On the side away from the reducers, the robot's shoulder and elbow each turn on a ball bearing, whose support is fixed to the upper arm. One design must serve both joints, so we need 600 a year.

From the arm's faced seat, going inward:

- The arm has an 85 mm bore, 10 mm long, and six M5 threads on a 97 mm circle. The seat is 112 mm across.
- The ball bearing's inner ring, 80 mm bore, lies between 15 and 25 mm. Its outer ring is pressed into the next link, whose width varies by some tenths.
- At the elbow a 12 mm wide boss rises from the seat, starting 47 mm from the axis and 18° clockwise from one of the threads, seen from outside. The cutter keeps clear of it, so rough casting stands 2 mm proud of the seat there, 17 mm wide and from 46 mm outward.

A cable bundle of 21.5 mm passes through the middle and bends at once. Side load reaches 3.2 kN when the robot slews hard. Nobody will shim it.

Without shims, the support has to find its own place. I make it a hollow flanged stub, turned from 6061-T6 tube, with bearing seat and pilot cut in one chucking.

The pilot is 84.6 mm in the 85 mm bore, so the stub centres itself in the bearing before its six screws are tightened. The seat is 79.98 mm, which lets the inner ring slide. The shoulder stops 14.5 mm in, half a millimetre short of the ring, and width errors disappear in that gap.

A 74 mm bore gives the cables room to bend. It leaves a 3 mm wall under the bearing, which is enough: 3,200 N × 20 mm on a section modulus of 13,500 mm³ is about 5 MPa.

The flange is 108 mm across and 5 mm thick. A notch 19 mm wide, cut in to 44.5 mm from the axis, clears the elbow's boss. The shoulder does not need it, but one piece then fits both.

The rough casting beside the boss is not safely cleared yet. Its inner corners lie 45.2 mm out and 8.5 mm to each side, where the notch's 3 mm corner radius just touches them, and the stub must be free to shift 0.2 mm. That radius must come down to 2 mm, which leaves nearly 0.4 mm.

CAD program (OpenSCAD, mm):

```openscad
// Arm journal.

$fn = 180;

LEAD = 0.5;
CLEAR = 5.5;  // M5
BIG_BEARING = [80, 100, 10];
// an idle bearing slides on its journal, and stands off its shoulder; that takes up the tolerances across the fork
IDLE_FLOAT = 0.5;
IDLE_SLIDE = 0.02;
JOURNAL_PLAY = 0.4;  // each journal centres itself in its bearing before it is screwed down
IDLE_SEAT = 45;
JOURNAL_FACE = 70;
JOURNAL = [85, 108, 5, 97, 74];  // pilot, flange, its thickness, bolt circle, bore
JOURNAL_NOTCH = [44.5, 19, 3];  // floor, width, corner
BOSS_WAY = 348 - 360;
BIG_STEP = JOURNAL_FACE - IDLE_SEAT - BIG_BEARING[2] - IDLE_FLOAT;
eps = 0.01;

// A closed outline of (r, z); a third number breaks that corner.
function chamfered(points) =
    let (n = len(points))
    [for (i = [0 : n - 1])
        let (p = points[i], corner = [p[0], p[1]])
        each len(p) > 2
            ? [for (q = [points[(i + n - 1) % n], points[(i + 1) % n]])
                let (edge = [q[0], q[1]] - corner)
                corner + edge * p[2] / norm(edge)]
            : [corner]];

// The outline (r, z) revolved about z.
module turned(points) {
    rotate_extrude() polygon(chamfered(points));
}

// A block between these coordinates, its upright edges rounded.
module pad(x0, x1, y0, y1, z0, z1, corner) {
    translate([x0, y0, z0])
        linear_extrude(z1 - z0)
            offset(r = corner) offset(delta = -corner)
                square([x1 - x0, y1 - y0]);
}

// A hollow idle journal; its flange stands on z = 0. Shoulder and bearing seat end at these depths.
module idle_journal(size, bearing, play, shoulder, tip) {
    r = (size[0] - play) / 2;
    flange = size[1] / 2;
    thick = size[2];
    inside = size[4] / 2;
    seat = (bearing[0] - IDLE_SLIDE) / 2;
    turned([
        [inside, -tip, 1],
        [seat, -tip, LEAD],
        [seat, -shoulder],
        [r, -shoulder, LEAD],
        [r, 0],
        [flange, 0],
        [flange, thick, LEAD],
        [inside, thick, 2]
    ]);
}

module flange_holes() {
    for (k = [0 : 5])
        rotate([0, 0, 30 + 60 * k])
            translate([JOURNAL[3] / 2, 0, -eps])
                cylinder(d = CLEAR, h = JOURNAL[2] + 2 * eps);
}

module boss_notch() {
    width = JOURNAL_NOTCH[1];
    rotate([0, 0, -BOSS_WAY])
        pad(JOURNAL_NOTCH[0], JOURNAL[1], -width / 2, width / 2, -eps, JOURNAL[2] + eps, JOURNAL_NOTCH[2]);
}

difference() {
    idle_journal(JOURNAL, BIG_BEARING, JOURNAL_PLAY, BIG_STEP, JOURNAL_FACE - IDLE_SEAT);
    flange_holes();
    boss_notch();
}
```
